- Carries the key of a safety switch under the hinged plate of a lathe guard, and must keep its place when the hood above is moved.
- Datum: the hinge axis, at mid-width of the guard.
- The hinged plate above has two countersunk holes for M4 screws, 25 mm to the right, 75 and 99 mm in front.
- The key holder sits below, 9.5 mm under the hinged plate, on two M4 screws 25 mm to the right, 67 and 107 mm in front.
- Four M6 screws of the hood pass through, 41.3 mm to each side, 61.5 and 112.3 mm in front.
- A fixed stop 38.1 mm wide, centred 6.35 mm to the left, reaches 53.5 mm forward and overlaps this part's height.
- Load: about 10 N from the key. Quantity: 400 a year.

The load is small; position is what matters. A 101.6 mm square of flat aluminium, 9.5 mm thick, puts the key holder at its height and gives M4 threads more than two diameters of depth.

The plate has four tapped holes in one line: the inner two take its own screws from above, the outer two the key holder's from below. The hood's screws pass through four slots, 6.6 mm wide with 14 mm of travel, which leave the plate's position to its own screws.

A notch 50.8 mm wide and 31 mm deep straddles the fixed stop, with 6.35 mm free on each side and about 14 mm in front. Its corners have a 6 mm radius, to suit a milling cutter. Notch, slots and threads are made in one set-up, which keeps the holes true to each other.

The model, in CadQuery:

```python
"""Key plate.

ROW_Y, KEY_Y and KEY_PLATE_Y count from a line 3.5 mm in front of the hinge axis, with y toward the hinge.
The solid's own origin is the middle of the plate's underside, 86.9 mm in front of the axis.
"""

import cadquery as cq

CLEAR = {4: 4.5, 5: 5.5, 6: 6.6, 8: 9, 12: 13.5}  # clearance holes, ISO 273
ROW_X = 41.3
ROW_Y = -58
ROW_PITCH = 50.8
REST_X = -6.35
KEY_X, KEY_Y, KEY_PITCH = 25, -83.5, 40
KEY_SCREWS = [(KEY_X, KEY_Y + half * KEY_PITCH) for half in (-0.5, 0.5)]
SUNK_PITCH = 24  # the key plate's own two screws keep it in place in every depth position
SUNK_SCREWS = [(KEY_X, KEY_Y + half * SUNK_PITCH) for half in (-0.5, 0.5)]
KEY_PLATE, KEY_PLATE_T, KEY_TRAVEL = 101.6, 9.5, 14
KEY_PLATE_Y = ROW_Y - ROW_PITCH / 2
NOTCH_W, NOTCH_L, NOTCH_R = 50.8, 31, 6

plate = (
    cq.Workplane("XY")
    .box(KEY_PLATE, KEY_PLATE, KEY_PLATE_T, centered=(True, True, False))
    .faces(">Z")
    .workplane(origin=(0, 0, 0))
    .center(REST_X, KEY_PLATE / 2)  # the notch clears the fixed stop
    .rect(NOTCH_W, 2 * NOTCH_L)
    .cutThruAll()
    .edges("|Z exc (<X or >X)")
    .fillet(NOTCH_R)
)
plate = (
    plate.faces(">Z")
    .workplane(origin=(0, 0, 0))
    .rarray(2 * ROW_X, ROW_PITCH, 2, 2)
    .slot2D(KEY_TRAVEL + CLEAR[6], CLEAR[6], 90)
    .cutThruAll()
    .pushPoints([(x, y - KEY_PLATE_Y) for x, y in KEY_SCREWS + SUNK_SCREWS])
    .hole(4)  # M4
)

result = plate
```
